A short bar steers the end of the thumb on our toy grabber. Zero is the fixed pivot; the moving end is at x = 36.

At each end an M3 bolt clamps the bar to a flanged collar, with a washer and lock nut on the other face. The neighbours turn on the collars, not on the bar.

The nut of the thumb's middle joint, 6.4 mm across its corners, shares the bar's layer. It lies at (27.2, 6.2) with the hand open and moves to (33.4, 10.4) as the hand shuts. Children will bend the open thumb backward, which could flip the mechanism over its dead centre. The bar must prevent that.

A fixed plate lies above the pivot in the same layer. Keep within 5.4 mm of the x axis on the negative side.

Worst load, by estimate: 195 N along the bar. 500 a year, used indoors, no tooling.

The load runs along the bar, and the nut is both an obstacle and a chance. A notch of 3.5 mm radius, centred at (27, 6), takes the nut when the hand is open. If a child bends the thumb further back, the nut meets the notch's wall and stops it short of dead centre. A hump beside the notch, toward the pivot, gives that wall its height.

The shape is flat and detailed, so I laser-cut it from 4 mm birch plywood, with no tool. Both bolt holes are 3.1 mm, close on M3, because the bolts are clamped.

Next to the notch 7.1 mm of wood remains, with its middle 1.1 mm off the line of force: 195/28 + 195 × 1.1 × 6 / (4 × 7.1²) = 13 MPa.

The other edge is straight and at most 5 mm from the axis, which keeps it clear of the fixed plate.

CAD program (build123d, mm):

```python
"""Thumb link."""

import math
from build123d import *

SHEET = 4  # birch plywood, picked at 3.8 to 4.1
BOLT_HOLE_D = 3.1  # close on an M3 bolt
ORIGIN = Vector(0, 0)
THUMB_LINK_NOSE = Vector(36, 0)
THUMB_LINK_RIM = [
    (ORIGIN, 5, 0),
    (THUMB_LINK_NOSE, 4.5, 0),
    ((27, 6), -3.5, 0),  # notch: the nut of the thumb's joint stops here if the open tip is bent back
    ((17, 6), 3, 50),
]


def turned(point, angle):
    return point.rotate(Axis.Z, angle)


def heading(vector):
    return math.degrees(math.atan2(vector.Y, vector.X))


def meet(a, radius_a, b, radius_b, side):
    """Where two circles cross: left of the line from a to b (side 1), or right of it (-1)."""
    span = (b - a).length
    angle = math.degrees(math.acos((radius_a**2 + span**2 - radius_b**2) / (2 * radius_a * span)))
    return a + turned(Vector(radius_a, 0), heading(b - a) + side * angle)


def tangent_points(corner, following):
    """The two ends of the edge that leaves one round corner and runs into the next."""
    a, radius_a, sweep = Vector(corner[0]), corner[1], corner[2]
    b, radius_b = Vector(following[0]), following[1]
    if sweep:
        centre = meet(a, abs(sweep - radius_a), b, abs(sweep - radius_b), math.copysign(1, sweep))
        return a + (a - centre) * radius_a / (sweep - radius_a), b + (b - centre) * radius_b / (sweep - radius_b)
    outward = turned((b - a).normalized(), -math.degrees(math.acos((radius_a - radius_b) / (b - a).length)))
    return a + outward * radius_a, b + outward * radius_b


def outline(rim):
    """A sketch of tangent lines and arcs."""
    with BuildSketch() as sketch:
        with BuildLine():
            edges = []
            for corner, following in zip(rim, rim[1:] + rim[:1]):
                start, end = tangent_points(corner, following)
                edges.append(RadiusArc(start, end, -corner[2]) if corner[2] else Line(start, end))
            for corner, before, after in zip(rim, edges[-1:] + edges, edges):
                if corner[1]:
                    TangentArc(before @ 1, after @ 0, tangent=before % 1)
        make_face()
    return sketch.sketch


with BuildPart() as link:
    extrude(outline(THUMB_LINK_RIM), SHEET)
    with Locations(ORIGIN, THUMB_LINK_NOSE):
        Hole(BOLT_HOLE_D / 2)

result = link.part
```
